Each wheel of a 75 kg outdoor robot turns on a stub axle that sticks out through the side wall of a sheet-metal tub. Design the housing that holds its bearings. Distances run outward from the wall's inner face.

- Wall: 3 mm thick, with a 56.3 mm hole and four 6.6 mm holes on a 72 mm circle. M6 x 12 screws come from inside.
- Two 6204 bearings (47 outside, 14 wide) at 4 to 18 and 28 to 42 mm.
- The wheel hub has a 35 mm sealing track from 45.5 mm, and a turning flange from 56 mm.
- A 26 mm spacer on the axle passes inward through the housing.
- Loads: up to 4.1 kN on the outer bearing, 5.5 kN on the inner one, 260 N along the axle either way.
- Slurry and rain outside; the tub must stay dry.
- 400 a year.

Both bearings, their retainer and the seal go into one 47 mm bore, so one chucking puts every seat in line. I turn it from 6061 bar.

A 4 mm lip at the inner end, open to 41 mm, stops the inner bearing's outer ring and lets the spacer through. A circlip groove at 42 mm holds the outer bearing, so the 260 N is taken both ways. The bore runs on to 53 mm for a 35 x 47 x 7 lip seal, and ends 3 mm short of the hub's flange.

Outside, a 56 mm spigot centres the housing in the wall. The 88 mm flange is 10 mm thick, so the M6 screws get 9 mm of thread after passing the wall, and no nut stands out in the dirt. These threads run right through the flange, and the spigot has 0.3 mm of play in its hole, so the flange goes on the wall with sealant all round and the screws with thread lock: without them water gets into the tub. The barrel is 60 mm, which leaves 6.5 mm round the bearings and 5.25 mm at the groove.

The model, in CadQuery:

```python
"""Bearing housing. Two 6204 bearings, their circlip and the lip seal all go into one bore."""

import cadquery as cq

B6204 = (20, 47, 14)
PLATE = 3
LEAD_IN = 0.5
TUB_W = 292
TUB_IN = TUB_W / 2 - PLATE
HOUSING_SPIGOT, HOUSING_FLANGE, HOUSING_BARREL, HOUSING_PCD = 56, (88, 10), 60, 72  # axle cartridge
HOUSING_L, HOUSING_LIP, HOUSING_MOUTH = 53, 4, 41
COLLAR_L = 10
BEARING_X = (TUB_IN + HOUSING_LIP, TUB_IN + HOUSING_LIP + B6204[2] + COLLAR_L)
HUB_X = BEARING_X[1] + B6204[2]
CLIP_47 = (49.5, 1.75, 40)


def turned(points):
    """A body of revolution about z, from (diameter, z) points."""
    return cq.Workplane("XZ").polyline([(d / 2, z) for d, z in points]).close().revolve(360, (0, 0, 0), (0, 1, 0))


bore, c, (flange_d, flange_t) = B6204[1], LEAD_IN, HOUSING_FLANGE
housing = turned([(HOUSING_MOUTH, 0), (HOUSING_SPIGOT - 2 * c, 0), (HOUSING_SPIGOT, c), (HOUSING_SPIGOT, PLATE), (flange_d - 2 * c, PLATE),
                  (flange_d, PLATE + c), (flange_d, PLATE + flange_t - c), (flange_d - 2 * c, PLATE + flange_t), (HOUSING_BARREL, PLATE + flange_t),
                  (HOUSING_BARREL, HOUSING_L - c), (HOUSING_BARREL - 2 * c, HOUSING_L), (bore + 2 * c, HOUSING_L), (bore, HOUSING_L - c),
                  (bore, HOUSING_LIP), (HOUSING_MOUTH, HOUSING_LIP)])
housing = housing.cut(cq.Workplane("XY", origin=(0, 0, HUB_X - TUB_IN)).circle(CLIP_47[0] / 2).extrude(CLIP_47[1] + 0.1))
housing = (
    housing.copyWorkplane(cq.Workplane("XY", origin=(0, 0, PLATE + flange_t)))
    .polarArray(HOUSING_PCD / 2, 45, 360, 4)
    .hole(6, flange_t)
)

result = housing
```
